Datum: centre of the tool face; depths run down from it. The part is the moving rail that carries a gripper on an XY float unit.

Tool: four M4 at x ±20, y ±5, and 3 mm pins at x ±10. The rail runs along x in a slider 30 mm long, travelling ±0.7 mm. Two rows of 2 mm balls sit at y ±9.25, 5 deep, with 163 N on each when the static overload is evenly spread. The slider's floor is 6.85 deep. Rubber lips wipe the flanks at y ±9.

From below, a 10 mm ball centres the part and holds it against 76 N sideways. Its centre is 8.5 deep, and it must sink 0.7 mm when the part shifts 0.7 mm. A plastic disc, 8.08 mm across and 1.2 thick, closes any opening above the ball. Its lower face is 3 deep and has an 8.26 mm barb, 0.5 high.

We build 1,500 a year. Expect dust and grease.

Equal shift and sink call for flanks at 45°, so the ball seats in a 90° cone. A 5 mm throat removes the cone's tip, which a grinding wheel can't reach; the ball touches further out, on a 7.1 mm circle.

A thickness of 6.7 mm leaves 0.15 mm over the slider's floor. The 48 mm length leaves 2 mm beyond the M4 threads. These start 18 mm from the centre, past the slider's end at 15.7 mm, so they can go right through without a screw hitting it.

Balls at 163 N need hard, curved tracks: gothic arches of 1.04 mm radius in hardened stainless steel 420. The part is milled from flat bar and tapped soft, then ground on faces, flanks, tracks, cone and the disc's recess.

The disc gets an 8 mm recess, 3 mm deep, with an 8.4 mm relief at the bottom for its barb. One pin has a hole, the other a slot.

The part in build123d (millimetres):

```python
"""Table: the moving rail.

The origin is the centre of the underside, with z up, so the tool face lies at z = 6.7.
HEIGHT, UPPER_ROW_Z, LOCK_BALL_Z and TABLE_Z count from the unit's mounting face, 24 below the tool face.
"""

from math import radians, sin, tan
from build123d import *

HEIGHT = 24
RAIL_W = 18
RAIL_CHAMFER = 0.3
UPPER_ROW_Z = 19
ROW_OFFSET = 9.25
BALL_D = 2
GUIDE_PLAY = 0.001  # across a ball: each guide is measured over its ground tracks and gets the ball gauge that leaves 0 to 0.004 of lift
CONTACT_ANGLE = 45
ARCH_R = 0.52 * BALL_D  # the rating rests on a wheel dressed to this radius
ARCH_OFFSET = ARCH_R - (BALL_D + GUIDE_PLAY) / 2
M4 = (4, 0.7, 3.3)
MOUTH_CHAMFER = 0.1
DOWEL_D = 3.03  # 3 +0.05/0
DOWEL_DEPTH = 3
DOWEL_SLOT_L = 4
TABLE_L = 48
TABLE_T = 6.7
TABLE_Z = HEIGHT - TABLE_T
TABLE_ROW_Z = UPPER_ROW_Z - TABLE_Z
TABLE_CORNER = 0.5
TABLE_BOLTS = (40, 10)  # tool side: 4 x M4
TABLE_DOWEL_X = 10
RECESS_D = 8
RECESS_DEPTH = 3
THROAT_D = 5
RELIEF = (8.4, 0.6)  # diameter, width: run-out for the wheel that grinds the recess, which also takes the disc's barb
LOCK_BALL_D = 10
LOCK_BALL_Z = 15.5
CONE_ANGLE = 90  # a 12 mm air piston and a 3 N spring push the ball up, and it slides on this cone and in a guide bore: at a friction of 0.1 it holds 83 N at 0.5 MPa, and 4 to 5 N on the spring alone
CONE_SLOPE = tan(radians(CONE_ANGLE / 2))
CONE_APEX = LOCK_BALL_Z + LOCK_BALL_D / 2 / sin(radians(CONE_ANGLE / 2)) - TABLE_Z
ON_FLOOR = (Align.CENTER, Align.CENTER, Align.MIN)
SIDES = (-1, 1)


def turned(*outline):
    """A solid of revolution about z through (radius, z) corners."""
    with BuildPart() as solid:
        with BuildSketch(Plane.XZ):
            Polygon(*outline, align=None)
        revolve(axis=Axis.Z)
    return solid.part


def raceways(z):
    """The section of a guide's two ball tracks: gothic arches, with an arc for each of a ball's four contacts."""
    with BuildSketch() as arches:
        Circle(BALL_D)
        for centre in PolarLocations(ARCH_OFFSET, 4, CONTACT_ANGLE).locations:
            with Locations(centre):
                Circle(ARCH_R, mode=Mode.INTERSECT)
    with BuildSketch() as tracks:
        with Locations(*[(side * ROW_OFFSET, z) for side in SIDES]):
            add(arches.sketch)
    return tracks.sketch


r = M4[0] / 2
bolt_hole = turned((0, 0), (r + MOUTH_CHAMFER, 0), (r, MOUTH_CHAMFER), (r, TABLE_T - MOUTH_CHAMFER), (r + MOUTH_CHAMFER, TABLE_T), (0, TABLE_T))
floor = TABLE_T - RECESS_DEPTH
cone_and_recess = turned((0, 0), (CONE_APEX * CONE_SLOPE, 0), (THROAT_D / 2, CONE_APEX - THROAT_D / 2 / CONE_SLOPE), (THROAT_D / 2, floor),
                         (RECESS_D / 2, floor), (RECESS_D / 2, TABLE_T - MOUTH_CHAMFER), (RECESS_D / 2 + MOUTH_CHAMFER, TABLE_T), (0, TABLE_T))
tracks = raceways(TABLE_ROW_Z)
with BuildPart() as table:
    with BuildSketch() as plan:
        Rectangle(TABLE_L, RAIL_W)
        chamfer(plan.vertices(), TABLE_CORNER)
    extrude(amount=TABLE_T)
    chamfer(table.edges().filter_by(Plane.XY), RAIL_CHAMFER)
    extrude(Plane.YZ * tracks, amount=TABLE_L / 2, both=True, mode=Mode.SUBTRACT)
    add(cone_and_recess, mode=Mode.SUBTRACT)
    with Locations((0, 0, floor)):
        Cylinder(RELIEF[0] / 2, RELIEF[1], align=ON_FLOOR, mode=Mode.SUBTRACT)
    with GridLocations(*TABLE_BOLTS, 2, 2):
        add(bolt_hole, mode=Mode.SUBTRACT)
    with BuildSketch(Plane.XY.offset(TABLE_T)):
        with Locations((-TABLE_DOWEL_X, 0)):
            Circle(DOWEL_D / 2)
        with Locations((TABLE_DOWEL_X, 0)):
            SlotOverall(DOWEL_SLOT_L, DOWEL_D)
    extrude(amount=-DOWEL_DEPTH, mode=Mode.SUBTRACT)

result = table.part
```
